Two parallel 6 mm plates carry the shafts and chains of a robot's drive, and must be held 37 mm apart, face to face. Two of these parts do it for each pair of plates; four are needed a year.

- Each plate has a round seat for the part, 6.0 mm wide and 2.5 mm deep, in the face toward the gap. The two seats share one axis.
- An M3 countersunk screw, 10 mm long, comes through each plate on that axis from its far face.
- A leg's landing pushes the plates past each other with up to 77 N, shared by the two parts.
- Chains pass above and below. A circle of 12 mm about the axis stays free.
- The second plate is lowered onto both parts at once.

The distance between the plates is the job, so two shoulders set it: an 8 mm bar of 6061-T6 with 37 mm between the shoulders, turned in a lathe. It stays well inside the free circle.

Spigots of 5.95 mm, 2 mm long, enter the 6.0 mm seats and carry the sideways push, so the screws needn't. The seats are 2.5 mm deep, so the shoulders touch before the spigots do. With 38.5 N on each part, bent to and fro over 37 mm, a spigot's root sees 38.5 × 18.5 = 712 N mm, about 37 MPa round its threaded hole.

A 10 mm screw has 4 mm to go to the spigot's end, which leaves 6 mm of thread engaged. I tap 8 mm deep at both ends. A 0.3 mm chamfer on each spigot helps the second plate find both parts at once.

The model, in CadQuery:

```python
"""Post."""

import cadquery as cq

M3 = 3
M3_CORE = 2.5
THREAD_RUNOUT = 2
LEAD_IN = 0.3
CHAIN_BAY = 37
POST_D, SPIGOT_D, SPIGOT_L, POST_THREAD = 8, 5.95, 2, 8

end = CHAIN_BAY + SPIGOT_L
post = (
    cq.Workplane("XY")
    .circle(POST_D / 2)
    .extrude(CHAIN_BAY)
    .union(
        cq.Workplane("XY", origin=(0, 0, -SPIGOT_L))
        .circle(SPIGOT_D / 2)
        .extrude(end + SPIGOT_L)
    )
    .faces("<Z or >Z")
    .edges()
    .chamfer(LEAD_IN)
)

# A blind M3 hole in each end: the thread, and the core hole past it.
for face in (">Z", "<Z"):
    post = (
        post.faces(face)
        .workplane()
        .cboreHole(M3_CORE, M3, POST_THREAD, depth=POST_THREAD + THREAD_RUNOUT)
    )

result = post
```
